- Needed: 10 a year, for the back of a robot's steel post, indoors.
- Job: carries the 24 V supply socket and closes the opening behind it.
- Datum: the socket's axis, square to the post's face.
- Socket: M20 x 1 thread. A 24 mm flange, 2.5 mm thick, bears on the plate from behind; a nut 23 mm across flats and 2 mm thick tightens from the front.
- Post: flat face 76 mm wide with 3 mm corner radii, wall 1.5 mm. It has a 25 mm hole on the datum, and a 2.9 mm hole 24 mm above and 24 mm below it.
- Load: a snagged cord may pull straight out with 100 N.
- People touch it when they plug in.

The socket's flange has to sit inside the post's 25 mm hole, so the plate lies flat on the post and needs no bend. A laser cuts it from 2 mm stainless steel 304. Tumbling takes off the sharp edges that hands would meet, and passivating is all the finish it needs.

The middle hole is 20.2 mm, for the M20 thread. Two 3.9 mm holes, 24 mm above and below, take 3.5 mm tapping screws that form their threads in the post's wall. A 100 N pull puts 50 N on each.

The outline is 40 x 64 mm with 5 mm corners. That leaves 7.5 mm of land on each side of the post's hole, and 6 mm of metal beyond each screw hole. The nut's corners reach 13.3 mm from the axis and the screw heads begin at 20.7 mm. An open spanner for this nut is about 50 mm across its jaws, so it reaches some 25 mm and meets the heads, which stand 2.9 mm high beside a nut of 2 mm. Tighten the nut on the bench, before the plate is screwed to the post; to tighten it later, take out the two screws first.

CAD program (CadQuery, mm):

```python
"""Inlet plate."""

import cadquery as cq

INLET_PLATE_W = 40
INLET_PLATE_H = 64
INLET_PLATE_T = 2
SCREW_CLEARANCE = 3.9
SCREW_SPOTS = [(0, -24), (0, 24)]
CIRCULAR_GX_THREAD = 20  # thread, pitch 1 mm
CORNER_R = 5

plate = (
    cq.Workplane("XY")
    .rect(INLET_PLATE_W, INLET_PLATE_H)
    .extrude(INLET_PLATE_T)
    .edges("|Z")
    .fillet(CORNER_R)
)
plate = plate.cut(cq.Workplane("XY").circle((CIRCULAR_GX_THREAD + 0.2) / 2).extrude(INLET_PLATE_T))
plate = plate.cut(cq.Workplane("XY").pushPoints(SCREW_SPOTS).circle(SCREW_CLEARANCE / 2).extrude(INLET_PLATE_T))

result = plate
```
